An extruded vacuum chamber on a carton gripper is open at its ends. Design the cover for the front end. Datum: the centre of that end face.

- Chamber: 120 × 45 mm outside, opening up to 100 × 30 mm, with M4 threads 13 mm deep at x ±54.5, y ±14.
- Between them lies a rubber gasket, pressed from 2 to 1.7 mm.
- Use M4 × 25 cap screws, which the gripper already has.
- Each narrow side also takes two M3 × 6 button screws, 8 mm from the gasket and 9.5 mm above and below the middle.
- Inside pressure: −0.6 bar.
- Room: up to 50 mm forward of the gasket; the next chamber's centre is 193 mm away.
- It meets cartons and dust.
- Three per gripper, 450 a year.

The vacuum pulls the cover on with only 0.06 N/mm² × 2,700 mm² = 160 N. Sealing matters more than strength, so the piece must stay flat between four corner screws. A solid block of 6061-T6 does, milled in two set-ups and powder-coated.

It measures 122 × 47 × 26 mm, with 3 mm corner radii, and covers the chamber's edge by 1 mm all round.

The given screws set the depth of the counterbores. They are 8 mm wide and 14 mm deep, which leaves 12 mm under the heads and puts 25 − 12 − 1.7 = 11.3 mm of screw into the thread. The heads disappear, so they can't catch on a carton. The edges round the front face, however, could cut cartons and hands if they were left square and sharp. They have a 1 mm chamfer, which leaves 1.5 mm of flat face beside the counterbores.

The side threads are 7 mm deep and pass the main screw holes with 0.75 mm of metal between. They are therefore drilled in a jig.

The part in build123d (millimetres):

```python
"""Block nose. z = 0 is its back, which lies on the pressed gasket, 1.7 mm in front of the chamber's end face; z runs forward."""

import math
from collections import namedtuple
from build123d import *

G18, G14, G12 = 9.73, 13.16, 20.96  # ISO 228 pipe threads G1/8, G1/4 and G1/2
PITCH = {3: 0.5, 4: 0.7, 5: 0.8, 6: 1, 8: 1.25, 10: 1.5, 16: 2, G18: 0.907, G14: 1.337, G12: 1.814}
CORE = {3: 2.5, 4: 3.3, 5: 4.2, 6: 5, 8: 6.8, 10: 8.5, 16: 14, G18: 8.8, G14: 11.8, G12: 19}
CLEAR = {3: 3.4, 4: 4.5, 5: 5.5, 6: 6.6, 8: 9, 10: 11, 16: 17.5}
COUNTERBORE = {4: 8, 5: 10, 8: 16, 10: 19}
DRILL_POINT = 140
CAST_R = 3
BLOCK_W = 120
BLOCK_H = 45
NOSE_T = 26
TAIL_T = 12
NOSE_SCREWS = [(-9.5, 8), (9.5, 8)]
END_SCREWS = [(x, z) for x in (-54.5, 54.5) for z in (-14, 14)]
# A set of like holes in a face: drilled, tapped or reamed; bore is a counterbore's (diameter, depth), sink a countersink's diameter.
Holes = namedtuple("Holes", "name face spots d depth kind blind bore sink", defaults=("drill", False, None, None))


def up(z):
    return Plane.XY.offset(z)


def drilled_depth(holes):
    """How deep the full diameter of a blind hole's drill goes."""
    return holes.depth + {"drill": 0, "ream": 1, "tap": 1.6 * PITCH.get(holes.d, 0)}[holes.kind]


def drill_size(holes):
    return {"drill": holes.d, "ream": holes.d - 0.2, "tap": CORE.get(holes.d)}[holes.kind]


def chamfered(points):
    """Corners (r, z, chamfer) of a section, as plain points."""
    out = []
    for k, point in enumerate(points):
        here = Vector(*point[:2])
        beside = [Vector(*points[j][:2]) for j in (k - 1, (k + 1) % len(points))] if len(point) > 2 else []
        out += [here + (p - here).normalized() * point[2] for p in beside] or [here]
    return [(p.X, p.Y) for p in out]


def half_section(points, rounded=()):
    with BuildSketch(Plane.XZ) as sketch:
        Polygon(*chamfered(points), align=None)
        for corner in rounded:
            fillet(sketch.vertices().sort_by_distance(corner)[0], CAST_R)
    return sketch.sketch


def spin(points, mode=Mode.ADD, rounded=()):
    """Revolves a half section about z."""
    revolve(half_section(points, rounded), Axis.Z, mode=mode)


def hole_shape(holes):
    r, points = holes.d / 2, []
    if holes.bore:
        points += [(holes.bore[0] / 2, 0), (holes.bore[0] / 2, -holes.bore[1]), (r, -holes.bore[1])]
    elif holes.sink:
        points += [(holes.sink / 2, 0), (r, r - holes.sink / 2)]
    else:
        points += [(r, 0)]
    points += [(r, -holes.depth)]
    if holes.blind:
        core, floor = drill_size(holes) / 2, drilled_depth(holes)
        points += [(core, -holes.depth), (core, -floor)] * (holes.kind != "drill")
        points += [(0, -floor - core / math.tan(math.radians(DRILL_POINT / 2)))]
    else:
        points += [(0, -holes.depth)]
    with BuildPart() as hole:
        spin([(0, 0), *points])
    return hole.part


def drill(*sets):
    add([holes.face.location * Pos(*spot) * shape for holes in sets for shape in [hole_shape(holes)] for spot in holes.spots], mode=Mode.SUBTRACT)


def nose_holes():
    return [Holes("screw holes", up(NOSE_T), END_SCREWS, CLEAR[4], NOSE_T, bore=(COUNTERBORE[4], NOSE_T - TAIL_T))]


def nose_threads():
    sides = [Plane((k * (BLOCK_W / 2 + 1), 0, 0), x_dir=(0, k, 0), z_dir=(k, 0, 0)) for k in (-1, 1)]
    return [Holes("side threads", side, NOSE_SCREWS, 3, 7, "tap", True) for side in sides]


w = BLOCK_W + 2
length = BLOCK_H + 2
t = NOSE_T
holes = nose_holes() + nose_threads()
corner = 3
bevel = 1  # round the front face, which meets cartons and hands
notches = ()
align = (Align.CENTER, Align.CENTER)

with BuildPart() as plate:
    with BuildSketch():
        RectangleRounded(w, length, corner, align=align) if corner else Rectangle(w, length, align=align)
        for x, wide, high in notches:
            with Locations((x, 0)):
                Rectangle(wide, 2 * high, mode=Mode.SUBTRACT)
    extrude(amount=t)
    chamfer(plate.edges().group_by(Axis.Z)[-1], bevel)
    if holes:
        drill(*holes)

result = plate.part
```
